- Job: shields the pan motor and the top of a drone's camera turret from rain and slipstream.
- Yearly need: 50.
- Datum: pan axis, and the underside of the plate that carries it.
- Fixing: M3 threads in that plate at (±34, −44) and (0, 58), screws from below.
- The motor, 70 mm across and 24 mm high, hangs through the middle.
- Below it a fork turns endlessly. Its shoulders spread to 70 mm radius at 56 mm below the plate, and the cover should reach that far.
- Parts of the lift begin 104 mm from the axis.
- The whole unit travels 155 mm up and down. The cover carries only its own weight and the airstream.

This is a light cover with hardly any load, so weight and clearance decide it. At 50 a year a mould isn't worth buying, and powder-printed PA12 gives a thin, tough cup in one piece.

Flange and skirt are both 1.5 mm thick. The skirt is 156 mm across and 56 mm deep. Inside it leaves 6 mm around the turning shoulders at the rim, and outside about 26 mm to the lift parts.

The centre hole is 82 mm, 6 mm clear of the motor all round. Three 3.4 mm holes match the plate.

The top edge is bevelled inside and out. That keeps the wall nearly even round the corner and stiffens the joint between flange and skirt.

The part in FreeCAD (millimetres):

```python
"""Pan drum."""

import FreeCAD as App
import Part
from FreeCAD import Vector

PAN_D = 70
DRUM_D = 156
CLEAR = {2: 2.4, 2.5: 2.9, 3: 3.4, 4: 4.5, 5: 5.5, 6: 6.6}


def holes(shape, d, points, z0, z1):
    return shape.cut([Part.makeCylinder(d / 2, z1 - z0, Vector(x, y, z0)) for x, y in points])


def lathe(profile):
    """Revolves (radius, z) corners about z."""
    points = [Vector(x, 0, z) for x, z in profile]
    half = Part.Face(Part.makePolygon(points + points[:1]))
    return half.revolve(Vector(0, 0, 0), Vector(0, 0, 1), 360)


DRUM_SCREWS = ((-34, -44), (34, -44), (0, 58))

r = DRUM_D / 2
p = lathe([(PAN_D / 2 + 6, 0), (r - 3, 0), (r, -3), (r, -56), (r - 1.5, -56), (r - 1.5, -4), (r - 4, -1.5), (PAN_D / 2 + 6, -1.5)])
p = holes(p, CLEAR[3], DRUM_SCREWS, -2, 0)

result = p
Part.show(result)
```
